The forearm of a welding robot, 300 a year, turns about its long axis and carries the wrist. Measured from its rear face, it bolts there to a flange 146 mm across, with an 80 mm centring recess 4.5 mm deep and eight M6 on a 130 mm circle, which also holds a 6 mm dowel on the left. A 70 mm sleeve, fixed in the flange, reaches 119 mm into the forearm round the motors' leads. A 50 mm tube with the torch cable enters on the axis and leaves forward about 440 mm on, 19 mm left of it; from 525 mm on, all that lies less than 46 mm right of the axis stays free for the cable. Two 60 mm square motors, 97 mm long, go in crosswise from a flat side 105 mm right of the axis, at 353 and 421 mm, each on a plate with four M4, 46 mm apart lengthwise and 76 mm in height, under a screwed cover, and the wrist's housing laps onto a face 80 mm to the right between 592 and 653 mm, with three M8 and two 6 mm dowels. The elbow drive behind it peaks at 610 N m; the place is dusty, and weight is costly.

The cable sets the shape: a round tube at the rear, then a beam on the right only. The tube is 112 mm across with 5 mm walls, which leaves room round the cable tube for the motors' leads. Just ahead of the root, 610 N m gives about 14 MPa in it.

Further on, the casting widens to the right to take the motors, and a slanted mouth lets the cable out. The beam beyond is 59 mm thick and nearly 140 mm high, so with the roll axis at zero it is tall in the direction of the load.

I cast it in A356 in sand, round one core that comes out through the motors' window, the rear end and the mouth. The side that carries the motors is 11 mm thick, for their M4 threads.

Rear face, side and lap are milled. The rear screws sit close round the tube, which is in the way of a drill, so their holes are counterbored from behind.

The rear bore is machined to 72 mm in one setting with the rear face, which leaves 1 mm all round the leads' sleeve. A sand core can shift by as much, so a bore left as cast could foul the sleeve; the core is 66 mm there, which gives 3 mm of stock all round.

The model, in build123d:

```python
"""Forearm. The origin is the wrist's centre, 788 mm ahead of the rear face; X points forward, Y to the left and Z up."""

import functools
import math
from bisect import bisect
from itertools import accumulate
from typing import NamedTuple
from build123d import *

PITCH = {3: 0.5, 4: 0.7, 5: 0.8, 6: 1, 8: 1.25, 10: 1.5, 12: 1.75, 16: 2}  # ISO 261, coarse
CLEARANCE = {3: 3.4, 4: 4.5, 5: 5.5, 6: 6.6, 8: 9, 10: 11, 12: 13.5, 16: 18}  # ISO 273
COUNTERBORE = {3: 6, 4: 8, 5: 10, 6: 11, 8: 15, 10: 18, 12: 20, 16: 32}
WIDE_FIT = 0.08  # play of a large milled fit that screws hold
LEAD = 0.5  # lead-in chamfer
STOCK = 3  # machining allowance of the castings
DRAFT = 1.5


class Bolts(NamedTuple):
    """A group of screws. It is laid on the face where two pieces meet, whose normal points to the heads."""
    m: int
    length: float
    grip: float  # from that face to the heads
    spots: list
    pin: tuple = ()  # x, y and diameter of a dowel that clocks the joint
    slot: float = 0  # what the dowel's hole is longer than wide, on the heads' side

    @property
    def depth(self):
        return self.length - self.grip + 2 * PITCH[self.m]


def polar(r, angle):
    return r * math.cos(math.radians(angle)), r * math.sin(math.radians(angle))


def circle_of(pcd, count, start=0.0):
    return [polar(pcd / 2, start + 360 * k / count) for k in range(count)]


def corners(dx, dy, x=0.0, y=0.0):
    return [(x + i * dx / 2, y + j * dy / 2) for i, j in ((1, 1), (-1, 1), (-1, -1), (1, -1))]


def face(way, x=0.0, y=0.0, z=0.0):
    """The plane through x, y, z that looks that way; its own x is X, or Y where it looks along X."""
    normal = [(1 if way[0] == "+" else -1) * (axis == way[1]) for axis in "XYZ"]
    return Plane((x, y, z), x_dir=(0, 1, 0) if way[1] == "X" else (1, 0, 0), z_dir=normal)


FOREARM_L = 990  # axis 3 to the wrist's centre


class Servo(NamedTuple):
    square: float
    pilot: float
    pilot_h: float
    pcd: float
    m: int
    flange_t: float
    stator_l: float
    brake_l: float
    encoder_l: float
    shaft: float
    shaft_l: float
    collar: float  # the shaft's diameter behind its shoulder
    key: float
    key_top: float  # from the axis
    plug: float  # how far its plugs stand out

    @property
    def length(self):
        return self.stator_l + self.brake_l + self.encoder_l

    @property
    def spots(self):
        return circle_of(self.pcd, 4, 45)

    @property
    def shoulder(self):
        """Where a gear's hub seats, 1 clear of the standing pilot."""
        return self.pilot_h + 1


SMALL = Servo(60, 50, 3, 70, 4, 6, 52, 29, 16, 11, 30, 15, 4, 7, 8)  # axes 4 to 6
BELT_PITCH = 3


def pitch_r(teeth):
    return teeth * BELT_PITCH / (2 * math.pi)


class Belt(NamedTuple):
    """From the driven pulley at the origin to the motor's pulley on +x."""
    driven: int
    driver: int
    teeth: int

    @property
    def span(self):
        r1, r2 = pitch_r(self.driven), pitch_r(self.driver)
        b = self.teeth * BELT_PITCH - math.pi * (r1 + r2)
        return (b + math.sqrt(b * b - 8 * (r1 - r2) ** 2)) / 4

    @property
    def slant(self):
        return math.asin((pitch_r(self.driven) - pitch_r(self.driver)) / self.span)

    @property
    def phases(self):
        """The angles at which a tooth lies on the driven and on the driving pulley."""
        first = BELT_PITCH / 2
        return (math.degrees(math.pi / 2 - self.slant + first / pitch_r(self.driven)),
                math.degrees(math.pi / 2 - self.slant - (first - self.span * math.cos(self.slant)) % BELT_PITCH / pitch_r(self.driver)))


BEND_BELT, TWIST_BELT = Belt(44, 30, 327), Belt(72, 26, 294)
ROLL_BEARING, ROLL_BEARING_X = (80, 165, 22), 145  # crossed roller bearing
ROLL_BORE = 72
ROLL_FLANGE_D, ROLL_FLANGE_T, ROLL_PILOT, ROLL_PILOT_H = 146, 35, 80, 4
MOTOR_PLATE_T = 4
MOTOR_PLATE_BOLTS = Bolts(4, 12, MOTOR_PLATE_T, corners(46, 76))
SIDEWAYS = face("-Y")  # lofts that run along X, with their height toward the side cover
FOREARM_ROWS = [(-780, -56, 56, -56, 56, (2, 2), 0), (-690, -56, 56, -56, 56, (2, 2), 0), (-615, -57, 57, -55, 68, (2.3, 2), 2),
                (-545, -59, 59, -54, 110, (3, 2), 10), (-480, -61, 61, -53, 150, (4, 2), 15), (-380, -64, 64, -51, 170, (5, 2), 20),
                (-270, -66, 66, -48, 170, (6, 2.2), 30), (-132, -69, 69, -40, 170, (6, 2.5), 45)]
FOREARM_WALL, FOREARM_END, DECK_T = 5, -135, 11
ROOT, ROOT_T = face("+X", ROLL_BEARING_X + ROLL_BEARING[2] + ROLL_FLANGE_T - FOREARM_L), 17
ROOT_HOLE, ROOT_SINK = 7, 10.6  # the tube is in the way of a drill, so these are counterbored from behind
ROOT_BOLTS = Bolts(6, 20, 9, circle_of(130, 8, 22.5), (65, 0, 6))
MOUTH = [(-398, 70), (-326, -2, 60), (-284, -46, 40), (-100, -46), (-100, 70)]  # X, Y, radius: where the tube ends beside the beam
MOUTH_D, MOUTH_Y = 56, 19
FOREARM_PAD = (-495, 34, 18, 56)  # X, length, height and Y of the pad on its left side
SIDE = face("-Y", 0, -105, 0)  # the side cover's face
BEND_MOTOR_SEAT, TWIST_MOTOR_SEAT = (face("-Y", -belt.span, SIDE.origin.Y, 0) for belt in (BEND_BELT, TWIST_BELT))
LAP, LAP_START = face("+Y", -165, -80, 0), -196  # the bend housing laps the beam
LAP_BOLTS = Bolts(8, 35, 22, [(-5, -34), (-5, 0), (-5, 34)])
LAP_PINS, LAP_PIN_D = [(-19, -20), (17, 20)], 6
SIDE_COVER_SPOTS = [(x, side * z) for x, z in [(-482, 46), (-401, 53), (-310, 55), (-160, 58), (-45, 46)] for side in (1, -1)]
SIDE_COVER_BOLTS = Bolts(4, 16, 9, SIDE_COVER_SPOTS)
FOREARM_COVER_BOLTS, HOUSING_COVER_BOLTS = (SIDE_COVER_BOLTS._replace(spots=[spot for spot in SIDE_COVER_SPOTS if (spot[0] > LAP_START) == ahead])
                                            for ahead in (False, True))


def broken(points):
    """An outline with its chamfers worked in; a point is (r, z) or (r, z, chamfer)."""
    out = []
    for before, point, after in zip(points[-1:] + points[:-1], points, points[1:] + points[:1]):
        if len(point) == 2:
            out.append(point)
            continue
        for other in (before, after):
            share = point[2] / math.dist(point[:2], other[:2])
            out.append(tuple(a + (b - a) * share for a, b in zip(point[:2], other[:2])))
    return out


def shape(points):
    """A face with rounded corners; a point is (x, y) or (x, y, radius)."""
    flat = [p[:2] for p in points]
    turning = sum(a[0] * b[1] - a[1] * b[0] for a, b in zip(flat, flat[1:] + flat[:1]))
    with BuildSketch() as sketch:
        Polygon(*(flat if turning > 0 else flat[::-1]), align=None)
        for x, y, radius in (p for p in points if len(p) == 3):
            fillet(sketch.vertices().sort_by_distance((x, y, 0))[0], radius)
    return sketch.sketch


def spun(points, plane=Plane.XY):
    """A solid of revolution about the plane's normal, with rounded corners."""
    return plane * Solid.revolve(Plane.XZ * shape(points).face(), 360, Axis.Z)


def turned(points, plane=Plane.XY):
    """The same with chamfers."""
    return spun(broken(points), plane)


def slab(sketch, plane, start, end):
    return Solid.extrude(plane.offset(start) * sketch.face(), plane.z_dir * (end - start))


def block(x0, x1, y0, y1, z0, z1):
    return Solid.make_box(x1 - x0, y1 - y0, z1 - z0, Plane((x0, y0, z0)))


def oblong(w, h, r, x=0.0, y=0.0):
    return shape([(*p, r) for p in corners(w, h, x, y)])


def straddling(sketch, plane, up, down, edge=0.0):
    """A pad that is drafted both ways from the mould's parting."""
    with BuildPart() as pad:
        with BuildSketch() as middle:
            add(sketch)
        extrude(amount=up, taper=DRAFT)
        extrude(middle.sketch, amount=-down, taper=DRAFT)
        if edge:
            fillet([e for k in (0, -1) for e in pad.faces().sort_by(Axis.Z)[k].edges()], edge)
    return plane * pad.solid()


def blend(casting, solid, radius):
    """Adds a solid to a casting, with a fillet round the seam."""
    add(solid)
    fillet(casting.edges(Select.NEW), radius)


def cut(*solids):
    add(list(solids), mode=Mode.SUBTRACT)


def holes(plane, spots, d, start, end):
    cut(*(plane * Solid.make_cylinder(d / 2, end - start, Plane((x, y, start))) for x, y in spots))


def tapped(plane, bolts, depth=None):
    holes(plane, bolts.spots, bolts.m, -(depth or bolts.depth), 0)
    if bolts.pin:
        holes(plane, [bolts.pin[:2]], bolts.pin[2], -bolts.pin[2] - 1, 0)


def dowel_slot(bolts):
    x, y, d = bolts.pin
    with BuildSketch() as slot:
        with Locations((x, y)):
            SlotCenterToCenter(bolts.slot, d + 0.02, rotation=math.degrees(math.atan2(y, x)))
    return slot.sketch


def cleared(plane, bolts, sink=0.0):
    """Clearance holes, counterbored so far above the heads' face."""
    holes(plane, bolts.spots, CLEARANCE[bolts.m], 0, bolts.grip)
    if sink:
        holes(plane, bolts.spots, COUNTERBORE[bolts.m], bolts.grip, bolts.grip + sink)
    if bolts.slot:
        cut(slab(dowel_slot(bolts), plane, 0, bolts.pin[2] + 1))
    elif bolts.pin:
        holes(plane, [bolts.pin[:2]], bolts.pin[2] + 0.02, 0, bolts.pin[2] + 1)


def section(x, y0, y1, z0, z1, n, mid, slope, side):
    """The outline across X at x: y0 to y1 wide at height mid, z0 to z1 high. n: 2 an ellipse, 3 full, 6 nearly square; (above, below) if they differ.
    Both halves lean in from mid by slope, the draft."""
    y, half, edges = (y0 + y1) / 2, (y1 - y0) / 2, []
    for high, power in zip((z1 - mid, z0 - mid), n if isinstance(n, tuple) else (n, n)):
        if abs(high) < 1e-6:
            edges.append(Edge.make_line((x, y1, mid), (x, y0, mid)))
            continue
        lean = min(slope * abs(high), 0.6 * half)
        turns = [k * math.pi / 400 for k in range(401)]
        rise = [abs(math.sin(t)) ** (2 / power) if 0 < k < 400 else 0 for k, t in enumerate(turns)]
        fine = [Vector(x, y + (half - lean * r) * math.copysign(abs(math.cos(t)) ** (2 / power), math.cos(t)), mid + high * r) for t, r in zip(turns, rise)]
        run = [0, *accumulate((b - a).length for a, b in zip(fine, fine[1:]))]
        spots = [(bisect(run, s := run[-1] * k / 12) - 1, s) for k in range(1, 12)]
        points = [fine[0], *(fine[i] + (fine[i + 1] - fine[i]) * ((s - run[i]) / (run[i + 1] - run[i])) for i, s in spots), fine[-1]]
        ways = [Vector(0, -lean, way * high).normalized() * (run[-1] / 12) for way in (1, -1)]
        edges.append(Edge.make_spline(points, ways, parameters=list(range(13)), scale=False))
    return Wire([edges[side < 0], Edge.make_line((x, y0, mid), (x, y1, mid))] if side else edges)


def rounded(s, depth, how):
    """Rows that close the end s over depth: a "dome", a barrel about "y" or "z" (which narrows at its tip, for draft), or "flat" with an edge of that
    radius."""
    x, y0, y1, z0, z1, n, mid = s
    y, out = (y0 + y1) / 2, []
    for f in (0.12, 0.2, 0.3, 0.4, 0.5, 0.6, 0.7, 0.8, 0.87, 0.93, 0.97, 0.99, 1):
        fy, fz = {"dome": (f, f), "y": (1, f), "z": (f, 1 - (1 - f) ** 4 * 1.3), "flat": (1, 1)}[how]
        edge = abs(depth) * (1 - f) * (how == "flat")
        out.append((x + depth * (1 - math.sqrt(1 - f * f)), y + (y0 - y) * fy + edge, y + (y1 - y) * fy - edge, mid + (z0 - mid) * fz + edge,
                    mid + (z1 - mid) * fz - edge, n, mid))
    return out


def even(rows):
    """Rows at even steps, on curves that pass through the given ones and never overshoot them: a loft through uneven sections bulges."""
    flat = [(*r[:5], *(r[5] if isinstance(r[5], tuple) else (r[5], r[5])), r[6]) for r in rows]
    steps = [math.hypot(b[0] - a[0], max(abs(v - u) for u, v in zip(a[1:5], b[1:5]))) for a, b in zip(flat, flat[1:])]
    rates = [[(v - u) / h for u, v in zip(a, b)] for a, b, h in zip(flat, flat[1:], steps)]
    slopes = [rates[0], *([2 * p * q / (p + q) if p * q > 0 else 0 for p, q in zip(a, b)] for a, b in zip(rates, rates[1:])), rates[-1]]
    out, count = [], min(max(round(sum(steps) / 15), 20), 40)
    for i in range(count):
        s, k = i * sum(steps) / (count - 1), 0
        while k < len(steps) - 1 and s > steps[k]:
            s, k = s - steps[k], k + 1
        t, h = s / steps[k], steps[k]
        r = [(1 + 2 * t) * (1 - t) ** 2 * a + t * (1 - t) ** 2 * h * p + t * t * (3 - 2 * t) * b + t * t * (t - 1) * h * q
             for a, b, p, q in zip(flat[k], flat[k + 1], slopes[k], slopes[k + 1])]
        out.append((*r[:5], (r[5], r[6]), r[7]))
    return out


def laid(rows, wall, start, end, past):
    rows = [(*r[:5], r[5] if len(r) > 5 else 2.5, r[6] if len(r) > 6 else (r[3] + r[4]) / 2) for r in rows]
    if wall:
        slope = lambda k, i: (rows[min(k + 1, len(rows) - 1)][i] - rows[max(k - 1, 0)][i]) / (rows[min(k + 1, len(rows) - 1)][0] - rows[max(k - 1, 0)][0])
        rows = [(r[0], *(r[i] + wall * math.hypot(1, slope(k, i)) * (1 if i % 2 else -1) for i in range(1, 5)), *r[5:]) for k, r in enumerate(rows)]
    for way, how in ((1, start), (-1, end)):
        first, rest = (rows[0], rows[1:]) if way > 0 else (rows[-1], rows[-2::-1])
        first = (first[0] + way * (wall if how else -past * bool(wall)), *first[1:])
        rows = ((rounded(first, way * max(how[0] - wall, 1), how[1]) if how else [first]) + rest)[::way]
    return even(rows)


def body(rows, wall=0.0, start=None, end=None, side=0, past=1.0, draft=1.5, at=Plane.XY):
    """A smooth solid along X through rows (x, y0, y1, z0, z1, n, mid); n and mid may be left off; mid = z0 (a flat bottom) is for solid bodies with
    square or dome ends only.
    start, end: (depth, "dome", "y", "z" or "flat") closes that end inside the first or last x, round or with an edge radius, and the next row lies
    further in than depth; None cuts it square and leaves it open.
    With wall: the room inside, which runs past an open end. side: 1 or -1 gives only what lies above or below mid; a room then reaches 1 past it, so
    that a half shell is the one less the other. at: where X, Y and Z lie."""
    rows = [(*r[:6], r[6] - side * bool(wall)) for r in laid(rows, wall, start, end, past)]
    near = [(rows[max(k - 1, 0)], rows[min(k + 1, len(rows) - 1)]) for k in range(len(rows))]
    steep = [min(math.hypot(1, max(abs(b[1] - a[1]), abs(b[2] - a[2])) / (b[0] - a[0])), 4) for a, b in near]
    return Solid.make_loft([at * section(*r, math.tan(math.radians(draft)) * s, side) for r, s in zip(rows, steep)])


@functools.cache
def forearm_skin():
    r = ROLL_FLANGE_D / 2
    with BuildPart() as skin:
        add(body(FOREARM_ROWS, at=SIDEWAYS, draft=0))
        blend(skin, spun([(0, -ROLL_PILOT_H - 3), (ROLL_PILOT / 2 + 2, -ROLL_PILOT_H - 2), (ROLL_PILOT / 2 + STOCK, -STOCK - 1), (r, -STOCK),
                          (r, ROOT_T - 0.5, 3), (59, ROOT_T), (50, ROOT_T + 9), (0, ROOT_T + 9)], ROOT), 4)
        x, length, height, y = FOREARM_PAD
        add(straddling(oblong(length, 10, 2, x, y - 5), Plane.XY, height / 2, height / 2, 1.5))
    return skin.part


@functools.cache
def forearm_rooms():
    side, rear, front = SIDE.origin.Y, BEND_MOTOR_SEAT.origin.X, TWIST_MOTOR_SEAT.origin.X
    with BuildPart() as room:
        add(body(FOREARM_ROWS, FOREARM_WALL, at=SIDEWAYS, draft=0, past=-10))
        cut(block(-700, 0, -200, side + DECK_T, -100, 100), block(LAP_START - 8, 0, -200, 100, -100, 100))
        cut(slab(shape([(x - 3, y - FOREARM_WALL, *r) for x, y, *r in MOUTH]), Plane.XY, -100, 100))
        add(spun([(0, -30), (ROLL_BORE / 2 - STOCK, -29), (ROLL_BORE / 2 - STOCK, 8), (45, 26), (0, 26)], ROOT))
        add(Solid.make_cylinder(MOUTH_D / 2, 110, face("+X", MOUTH[0][0], MOUTH_Y)))
        add(slab(shape(MOUTH), Plane.XY, -100, 100))
        add(slab(oblong(front - rear + SMALL.square + 8, SMALL.square + 5, 6, (front + rear) / 2), SIDE, -20, 10))  # window for motors 5 and 6
        add([slab(oblong(30, 2 * SMALL.plug + 10, 4, x, -SMALL.square / 2 - 1), SIDE, -20, 10) for x in (front, rear)])
        add(block(-700, 0, -200, side - STOCK, -100, 100))
        add(block(LAP_START + STOCK, 0, -200, LAP.origin.Y - STOCK, -100, 100))
    return [room.part]


with BuildPart() as forearm:
    add(forearm_skin())
    cut(*forearm_rooms())
    cut(block(-700, 0, -200, SIDE.origin.Y, -100, 100), block(LAP_START, 0, -200, LAP.origin.Y, -100, 100), block(FOREARM_END, 0, -200, 100, -100, 100))
    r = (ROLL_PILOT - WIDE_FIT) / 2
    cut(turned([(0, -ROLL_PILOT_H), (r, -ROLL_PILOT_H, LEAD), (r, 0), (90, 0), (90, -20), (0, -20)], ROOT))
    holes(ROOT, [(0, 0)], ROLL_BORE, -ROLL_PILOT_H - 1, ROOT_T + 1)  # in one setting with the rear face, as the leads' sleeve has 1 mm of room
    cleared(ROOT, ROOT_BOLTS)
    holes(ROOT, ROOT_BOLTS.spots, ROOT_HOLE, 0, ROOT_T)
    holes(ROOT, ROOT_BOLTS.spots, ROOT_SINK, ROOT_BOLTS.grip, ROOT_T + 1)
    cleared(LAP, LAP_BOLTS, 20)
    holes(LAP, LAP_PINS, LAP_PIN_D + 0.02, 0, LAP_PIN_D + 1)
    for plane in (BEND_MOTOR_SEAT, TWIST_MOTOR_SEAT):
        tapped(plane, MOTOR_PLATE_BOLTS, DECK_T + 2)
    tapped(SIDE, FOREARM_COVER_BOLTS)

result = forearm.part
```
